- Puts out the arc when a 6 kV switch blade leaves its fixed contact at up to 400 A.
- Datum: x = 0 on the contact's front face, y = 0 in the blade's plane, z = 0 at the bolt that holds the contact.
- Contact: a flat strip 6 thick, from y = 12 to 50 and z = -105 to 216. The M12 bolt is at y = 33, and can carry a distance sleeve 22 in diameter. It must stay tight for years.
- From the contact, two tongues 6 thick are bent out into the blade's plane, with an inside radius of 8. The main one reaches to x = 78, at z = -105 to -65; the arcing horn over it reaches to x = 114, at z = -54 to -34.
- Blade: up to 15.5 wide, reaching 285 up from a shaft at x = 38, z = -310. It swings out by 60 degrees, from below.
- The next phase is 200 away.
- 720 a year.

An arc between close plastic walls makes them give off gas, which cools it and blows it out. Acrylic does this and moulds well, and 720 a year carry one small mould.

Two cheeks and a roof, 4 mm thick, reach 200 mm out from the contact. The gap narrows from 25 mm at the root to 18 mm at the mouth, which leaves the 15.5 mm blade 1.25 mm a side if the chute stands upright. The taper is also the draft, 1 degree a side, so the core pulls straight out. The underside is open for the blade; its edge rises 4 degrees toward the mouth, and the halves of the mould shut on each other there.

A 4 mm flange lies on the contact. Its hole, 22.3 mm, lets the bolt's sleeve pass, so the bolt clamps metal and the plastic cannot creep and loosen it. A rib behind the flange runs along the strip's edge with 0.1 mm of play, to stop the chute turning on its single bolt. Its height above the bolt decides how closely it holds the chute. If it ended 17 mm above the bolt, then with the 0.15 mm that the hole gives to each side, the chute could lean by 0.9 degrees under its own weight. That would shift the mouth's lower corner, 101 mm below the bolt, by 1.7 mm, and the blade could strike the cheek. So flange and rib reach 40 mm higher, to z = 60 and 57. The chute then leans by less than 0.3 degrees and the corner shifts by 0.6 mm, which leaves the blade 0.65 mm on that side.

The model, in build123d:

```python
"""Arc chute. The arc is drawn between two gassing cheeks, which close in toward the mouth and blow it out. The mould parts where they meet the flange.
The sleeve of the contact's bolt passes the flange, which so takes none of its force; a rib along the contact's edge limits how far the chute can turn."""

import math
from build123d import *

def about(size, middle=0):
    """The two ends of a size that is centred on middle."""
    return middle - size / 2, middle + size / 2


def polar(radius, angle, centre=(0, 0)):
    return centre[0] + radius * math.cos(math.radians(angle)), centre[1] + radius * math.sin(math.radians(angle))


BAY = 800
UPPER_POST_Y = 33
MAIN_SHAFT = (215, 1300)
BLADE_L = 285
UPPER_POST_Z = 1610
CHUTE_T, CHUTE_GAP, CHUTE_L, CHUTE_Z = 4, 18, 200, (-115, 60)  # CHUTE_GAP: at the mouth; CHUTE_Z: from the bolt, so high above it that the rib keeps the chute upright
CHUTE_DRAFT, CHUTE_RAKE, CHUTE_SLEEVE = 1, 4, 22  # CHUTE_RAKE: degrees of the open lower edge, where the halves of the mould shut
STRIP = (12, 50)  # edges of a contact's strip, from its blade's plane
X = Vector(1, 0, 0)
Y = Vector(0, 1, 0)
UP = (Align.CENTER, Align.CENTER, Align.MIN)
CUT = Mode.SUBTRACT


def boss(d, points, way, length, mode=Mode.ADD):
    """A cylinder from each point along way."""
    with Locations(*[Plane(p, z_dir=way).location for p in points]):
        Cylinder(d / 2, length, align=UP, mode=mode)


def drill(d, points, way, depth):
    boss(d, points, way, depth, CUT)


def prism(sketch, axis, span, mode=Mode.ADD):
    """Extrudes a sketch along X (drawn in y, z), Y (drawn in x, z) or Z (drawn in x, y)."""
    start, end = sorted(span)
    plane = Plane.YZ.offset(start) if axis is X else Plane.XZ.offset(-start) if axis is Y else Plane.XY.offset(start)
    extrude([plane * face for face in sketch.faces()], amount=end - start, dir=axis, mode=mode)


def outline(*points):
    with BuildSketch() as sketch:
        Polygon(*points, align=None)
    return sketch.sketch


def rounded(u, v, radius):
    """A rectangle with round corners between two values on each axis."""
    with BuildSketch() as sketch:
        with Locations((sum(u) / 2, sum(v) / 2)):
            RectangleRounded(abs(u[1] - u[0]), abs(v[1] - v[0]), radius)
    return sketch.sketch


cored = True

with BuildPart() as chute:
    (foot, top), lean = CHUTE_Z, CHUTE_L * math.tan(math.radians(CHUTE_DRAFT))
    roof, half, below = MAIN_SHAFT[1] + BLADE_L + 7 - UPPER_POST_Z, CHUTE_GAP / 2 + lean, foot - 20
    parting = Plane.YZ.offset(CHUTE_T)
    extrude(parting * rounded((-half - 2 * CHUTE_T, STRIP[1] + CHUTE_T + 1), (below - 10, top), 3), -CHUTE_T, taper=CHUTE_DRAFT)
    extrude(parting * rounded(about(2 * (half + CHUTE_T)), (below, roof + CHUTE_T), 5 + CHUTE_T), CHUTE_L - CHUTE_T, taper=CHUTE_DRAFT)
    fillet(chute.faces().filter_by(Axis.X).sort_by(Axis.X)[1].inner_wires()[0].edges(), CHUTE_T / 2)
    if cored:
        extrude(Plane.YZ * rounded(about(2 * half), (below + CHUTE_T, roof), 5), CHUTE_L, taper=CHUTE_DRAFT, mode=CUT)
        fillet(chute.faces().sort_by(Axis.X)[0].inner_wires()[0].edges(), CHUTE_T - 0.5)
    extrude(Plane.YZ * rounded((STRIP[1] + 0.1, STRIP[1] + 2.6), (foot + 5, top - 3), 1), -CHUTE_T, taper=CHUTE_DRAFT)
    back, front = (polar(2 * CHUTE_L, angle, (CHUTE_T, foot)) for angle in (180 - CHUTE_RAKE, CHUTE_RAKE))
    prism(outline(back, (CHUTE_T, 3 * below), front, (CHUTE_T, foot)), Y, about(BAY), CUT)
    drill(CHUTE_SLEEVE + 0.3, [(0, UPPER_POST_Y, 0)], X, CHUTE_T)

result = chute.part
```
